Each toggle spring of a switch mechanism needs a strut that keeps it straight while it is squeezed from 125 to 284 N and rocks 17.5 degrees to either side; a switch has four, so 40,000 are made a year. From the pivot, a 5.9 mm journal with a 7 mm shoulder that rocks with the strut, the spring's far end lies at 29.5 when at rest; the spring is 25.5 long there, 15 outside and 10.6 inside, and its loose end seat has a slot of 1.7 x 10.4. A toggle pin with a 3.5 neck, 1.8 long between its heads, moves between 26.5 and 33.5 from the pivot, and to 35.2 on overrun, while a housing wall stands 5.5 behind the pivot; all of it runs in grease.

A flat strip can guide a round spring, so the strut is blanked from 1.5 mm 16MnCr5, a low-carbon steel that welds to its journal.

- **Blade:** 10.2 wide. Its diagonal, √(10.2² + 1.5²) = 10.3, slides inside the spring's 10.6 and keeps the coil from buckling.
- **Shoulders:** 15 across, 4 from the pivot, so they carry the spring's full diameter.
- **Fork:** a 3.9 slot, open at the end, lets the toggle pin come closer as the spring shortens. The blade runs to 37.5, so the pin stays between the prongs even at 35.2.
- **Back end:** a head of radius 5 surrounds the 6 mm eye and clears the wall by 0.5. The wide part stops 2.5 behind the pivot. Rocked by 17.5 degrees, its corners then reach 2.5 x 0.95 + 7.5 x 0.30 = 4.6; a wide part ending at 5 would hit the wall.

The part in CadQuery (millimetres):

```python
"""Spring guide. Carries a toggle spring between its shoulders and the seat; the toggle pin runs in its fork, which points to -y."""

import cadquery as cq

CORNER_R = 0.8
LEAD_IN = 0.5
TOGGLE_R = 12
ANCHOR_Y = 38.5
GUIDE_T = 1.5
GUIDE_W = 10.2
GUIDE_L = 37.5
GUIDE_SLOT = 3.9
GUIDE_SHOULDER, GUIDE_HEEL, GUIDE_EYE, GUIDE_HEAD = 4, 2.5, 6, 10
SPRING_D = 15

shoulders = (
    cq.Workplane("YZ")
    .center((GUIDE_HEEL - GUIDE_SHOULDER) / 2, 0)
    .rect(GUIDE_SHOULDER + GUIDE_HEEL, SPRING_D)
    .extrude(GUIDE_T / 2, both=True)
    .edges("|X")
    .fillet(CORNER_R)
)

blade = (
    cq.Workplane("YZ")
    .center(-GUIDE_L / 2, 0)
    .rect(GUIDE_L, GUIDE_W)
    .extrude(GUIDE_T / 2, both=True)
    .edges("|X and <Y")
    .fillet(CORNER_R)
)

head = cq.Workplane("YZ").circle(GUIDE_HEAD / 2).extrude(GUIDE_T / 2, both=True)
eye = cq.Workplane("YZ").circle(GUIDE_EYE / 2).extrude(GUIDE_T, both=True)

fork = (
    cq.Workplane("YZ")
    .center(-GUIDE_L, 0)
    .slot2D(2 * (GUIDE_L - ANCHOR_Y + TOGGLE_R + LEAD_IN) + GUIDE_SLOT, GUIDE_SLOT)
    .extrude(GUIDE_T, both=True)
)

guide = shoulders.union(blade).union(head).cut(eye).cut(fork)

result = guide
```
